This cover closes the body side of a hub-motor wheel and holds the bearing that locates the wheel on its fixed axle. Distances are from the tyre's middle towards the body; 600 a year.
- The rim ends at 18 mm, with a 104 mm bore, 120 mm outside, and six M3 threads on a 114 mm circle. The bore is free as far as 14 mm, where the magnets' steel ring starts. The tyre leaves a recess of radius 63 mm beside it, and the cover must keep the tyre from sliding off.
- The bearing is 17 x 35 x 10 mm, from 10.5 to 20.5 mm. It takes 450 N radially and 80 N either way along the axle. Its outer ring turns. A standard 35 mm bore circlip fits on its far side.
- A shaft seal, 17 x 30 x 7 mm, goes outside the bearing, against dust and wet floors.
- Between bearing and seal, a standing circlip on the axle holds the bearing's inner ring. It lies from 20.5 to 21.5 mm, reaches a radius of 12.4 mm, and is fitted through the cover before the seal.
- The standing coils reach 17 mm. The stator has a hollow of radius 22 mm around the bearing.
- The robot's wall is at 33 mm.

The wheel must run true around a stator with a small air gap, so the spigot and the bearing seat are turned in one chucking. The spigot is 103.94 mm, 0.06 mm under the rim's bore. The seat is 34.98 mm, a light press, because the outer ring turns against the load and would creep if loose. The press alone does not hold it in a hot wheel: 50 K warmer, the aluminium has outgrown the steel ring by 0.02 mm, which is all of the press. So the ring is also set in retaining compound.

A shoulder on one side and a circlip groove on the other hold the bearing both ways. Its boss has a radius of 21 mm and reaches into the stator's hollow with 1 mm to spare, which keeps the wheel narrow. The web's inside is at 18.6 mm, 1.6 mm from the coils.

The flange has a radius of 62.8 mm, so it stands 2.8 mm above the rim and keeps the tyre on. Six countersunk screws lie flush in it. The seal's boss ends at 29.4 mm, 3.6 mm from the wall. Aluminium 6061-T6 turns well and keeps the wheel light.

The model, in CadQuery:

```python
"""Inner cover. Its bearing locates the wheel both ways, between a shoulder and a circlip.

z = 0 is the tyre's middle, and the robot's body lies towards -z.
"""

import cadquery as cq

AXLE_D = 17
RIM_HALF = 18
INNER_PILOT_R = 52
COVER_R, COVER_Z, SPIGOT_Z, SPIGOT_IN_R, SPIGOT_PLAY = 62.8, 21.5, 15, 50, 0.03
INNER_SPIGOT_R = INNER_PILOT_R - SPIGOT_PLAY
COVER_SCREWS = 6
COVER_SCREW_R = 57
COVER_SINK = 0.3
DOME_FOOT_R = 52
INNER_BEARING, INNER_BEARING_Z, INNER_BOSS_R = (AXLE_D, 22.8, 35, 10), -20.5, 21  # 6003
BEARING_PRESS = 0.02
INNER_SEAT_R = (INNER_BEARING[2] - BEARING_PRESS) / 2
COLLAR_Z = INNER_BEARING_Z + INNER_BEARING[3]
BORE_CLIP_GROOVE = 37
BORE_CLIP_SLOT = 1.6
BORE_CLIP_EDGE = 3
INNER_BOSS_Z = COLLAR_Z + BORE_CLIP_SLOT + BORE_CLIP_EDGE
SEAL_D = 30
SEAL_Z = -22
LAND_D = 27
SEAL_BOSS_Z = -29.4
INNER_WEB_Z, INNER_CONE = -18.6, (22, -24.5)
LEAD_IN = 0.5
CLEAR = {2: 2.4, 2.5: 2.9, 3: 3.4, 4: 4.5, 6: 6.6}
SINK_D = {2: 4.48, 3: 6.72}  # ISO 10642


def half_section(corners):
    """The section of a round piece, from corners (radius, z); a third number chamfers that corner, or rounds it if negative."""
    outline = cq.Wire.makePolygon([cq.Vector(*corner[:2]) for corner in corners], close=True)
    section = cq.Sketch().face(outline)
    for r, z, size in (corner for corner in corners if len(corner) == 3):
        section = section.reset().vertices(cq.selectors.NearestToPointSelector((r, z, 0)))
        section = section.chamfer(size) if size > 0 else section.fillet(-size)
    return section.reset()


INNER_COVER_FACE = [(INNER_BOSS_R - 1, SEAL_BOSS_Z, -1), (*INNER_CONE, -2), (DOME_FOOT_R, -COVER_Z), (COVER_R, -COVER_Z, -1)]

groove, clip_z = BORE_CLIP_GROOVE / 2, COLLAR_Z + BORE_CLIP_SLOT
section = half_section([(SEAL_D / 2, SEAL_BOSS_Z, LEAD_IN), *INNER_COVER_FACE,
                        (COVER_R, -RIM_HALF), (INNER_SPIGOT_R, -RIM_HALF), (INNER_SPIGOT_R, -SPIGOT_Z, LEAD_IN), (SPIGOT_IN_R, -SPIGOT_Z), (SPIGOT_IN_R, INNER_WEB_Z),
                        (INNER_BOSS_R, INNER_WEB_Z), (INNER_BOSS_R, INNER_BOSS_Z, LEAD_IN), (INNER_SEAT_R, INNER_BOSS_Z, LEAD_IN),
                        (INNER_SEAT_R, clip_z), (groove, clip_z), (groove, COLLAR_Z), (INNER_SEAT_R, COLLAR_Z), (INNER_SEAT_R, INNER_BEARING_Z),
                        (LAND_D / 2, INNER_BEARING_Z), (LAND_D / 2, SEAL_Z), (SEAL_D / 2, SEAL_Z)])
cover = cq.Workplane("XZ").placeSketch(section).revolve(360, (0, 0, 0), (0, 1, 0))

# For M3 countersunk screws, which lie a little below the face.
outer_face = cq.Plane(origin=(0, 0, -COVER_Z), xDir=(1, 0, 0), normal=(0, 0, -1))
cover = (
    cover.copyWorkplane(cq.Workplane(outer_face))
    .polarArray(COVER_SCREW_R, 0, 360, COVER_SCREWS)
    .cskHole(CLEAR[3], SINK_D[3] + 2 * COVER_SINK, 90)
)

result = cover
```
